Air at 290 m³/h has to enter a fan wheel smoothly, and a caretaker's fingers must not. Both are this part's job; it sits between a filter and the fan above it.

Heights are from the top of the steel deck on which it stands, on the fan's axis.
- Deck: a 144 mm opening, and three M3 threads in 2 mm sheet on radius 82.
- Fan wheel: its eye is a turning ring of 133 mm bore, whose lower edge is 16.5 up. The blades begin 25 up. The wheel hangs on rubber and must never touch.
- Fan housing: its wall stands at radius 115.

With the filter out, the opening is reached from below; a 12 mm test finger must not get through. The motor is close by, so the material must be flame-retardant. 1,000 a year.

The inlet has to end inside the turning eye without touching it. Its throat is 124 mm across inside and rises to 19 mm, so it overlaps the eye by 2.5 mm. The gap round it is about 2.3 mm, small enough to limit air that leaks back and wide enough for a wheel on rubber.

From the deck's 144 mm opening the wall turns in on a radius of 10, so the air meets no step there.

The finger guard is part of the same piece: five rings and three bars across, 2 mm wide, at the top of the throat. The gaps between the rings are 8 mm and the outermost just under 9, so a 12 mm finger stops 6 mm short of the blades.

All of this draws straight out of a two-part mould without slides, in flame-retardant ABS with 2.5 mm walls. Three lugs are thickened to 4 mm, so that an M3 × 6 screw ends flush with the deck's underside, where the filter comes close.

CAD program (build123d, mm):

```python
"""Inlet cone."""

import math
from build123d import *

CLEAR = {3: 3.4, 4: 4.5, 5: 5.5, 6: 6.6}  # clearance holes by thread
BOSS_D = 9
EYE_D, THROAT_D, CONE_H, CONE_SCREW_R, LUG_T, FAN_WALL = 144, 124, 19, 82, 4, 2.5
GUARD_RINGS, GUARD_SPOKES, GUARD_BAR = (12, 22, 32, 42, 52), 3, (2, 2.5)  # radii, bars across the throat, their width and depth
ADD, CUT = Mode.ADD, Mode.SUBTRACT


def polar(radius, angle):
    return radius * math.cos(math.radians(angle)), radius * math.sin(math.radians(angle))


def ring_of(radius, count, start=0):
    return [polar(radius, start + k * 360 / count) for k in range(count)]


def outline(corners, plane=Plane.XY):
    """A face through corners (u, v), or (u, v, radius) where they are rounded."""
    points, runs, edges = [Vector(c[0], c[1]) for c in corners], [], []
    for k, (p, corner) in enumerate(zip(points, corners)):
        a, b = (points[k - 1] - p).normalized(), (points[(k + 1) % len(points)] - p).normalized()
        r, half = corner[2] if len(corner) > 2 else 0, math.radians(a.get_angle(b)) / 2
        runs.append((p + a * (r / math.tan(half)), p + (a + b).normalized() * (r / math.sin(half) - r), p + b * (r / math.tan(half))) if r > 0 else (p,))
    for run, then in zip(runs, runs[1:] + runs[:1]):
        if len(run) > 1:
            edges.append(Edge.make_three_point_arc(*run))
        if (then[0] - run[-1]).length > 1e-6:
            edges.append(Edge.make_line(run[-1], then[0]))
    face = Face(Wire(edges))
    return plane * (face if face.normal_at().Z > 0 else -face)


def wall_along(path, thickness, radius=None):
    """The corners of an even wall on the left of a path. Bends have this inner radius, or the path's own."""
    points, near, far = [Vector(p[0], p[1]) for p in path], [], []
    ways = [(b - a).normalized() for a, b in zip(points, points[1:])]
    for p, corner, a, b in zip(points, path, ways[:1] + ways, ways + ways[-1:]):
        turn, inner = a.cross(b).Z, corner[2] if len(corner) > 2 else radius or thickness
        q = p + Vector(-a.Y - b.Y, a.X + b.X) * (thickness / (1 + a.dot(b)))
        near.append((p.X, p.Y, (inner + thickness * (turn > 0)) * (abs(turn) > 1e-6)))
        far.append((q.X, q.Y, (inner + thickness * (turn < 0)) * (abs(turn) > 1e-6)))
    return near + far[::-1]


def turned(corners, mode=ADD):
    """Revolves a profile of (radius, height) about z."""
    revolve(outline(corners, Plane.XZ), Axis.Z, mode=mode)


def rods(diameter, z0, z1, places=((0, 0),), plane=Plane.XY, mode=ADD):
    add([Solid.make_cylinder(diameter / 2, z1 - z0, plane).moved(Location(plane.from_local_coords((*p, z0)) - plane.origin)) for p in places], mode=mode)


def holes(diameter, z0, z1, places=((0, 0),), plane=Plane.XY):
    rods(diameter, z0, z1, places, plane, CUT)


CONE_SCREWS = ring_of(CONE_SCREW_R, 3, 90)
CONE_LINE = [(THROAT_D / 2 + FAN_WALL - 0.3, CONE_H), (THROAT_D / 2 + FAN_WALL, FAN_WALL, EYE_D / 2 - THROAT_D / 2 - FAN_WALL), (CONE_SCREW_R + 6, FAN_WALL)]

with BuildPart() as bell:
    turned(wall_along(CONE_LINE[::-1], FAN_WALL))
    with BuildSketch(Plane.XY.offset(CONE_H)):  # finger guard
        for radius in GUARD_RINGS[::-1]:
            Circle(radius + GUARD_BAR[0] / 2)
            Circle(radius - GUARD_BAR[0] / 2, mode=CUT)
        for k in range(GUARD_SPOKES):
            Rectangle(THROAT_D + FAN_WALL, GUARD_BAR[0], rotation=k * 180 / GUARD_SPOKES)
    extrude(amount=-GUARD_BAR[1])
    rods(BOSS_D, FAN_WALL, LUG_T, CONE_SCREWS)
    holes(CLEAR[3], 0, LUG_T, CONE_SCREWS)

result = bell.part
```
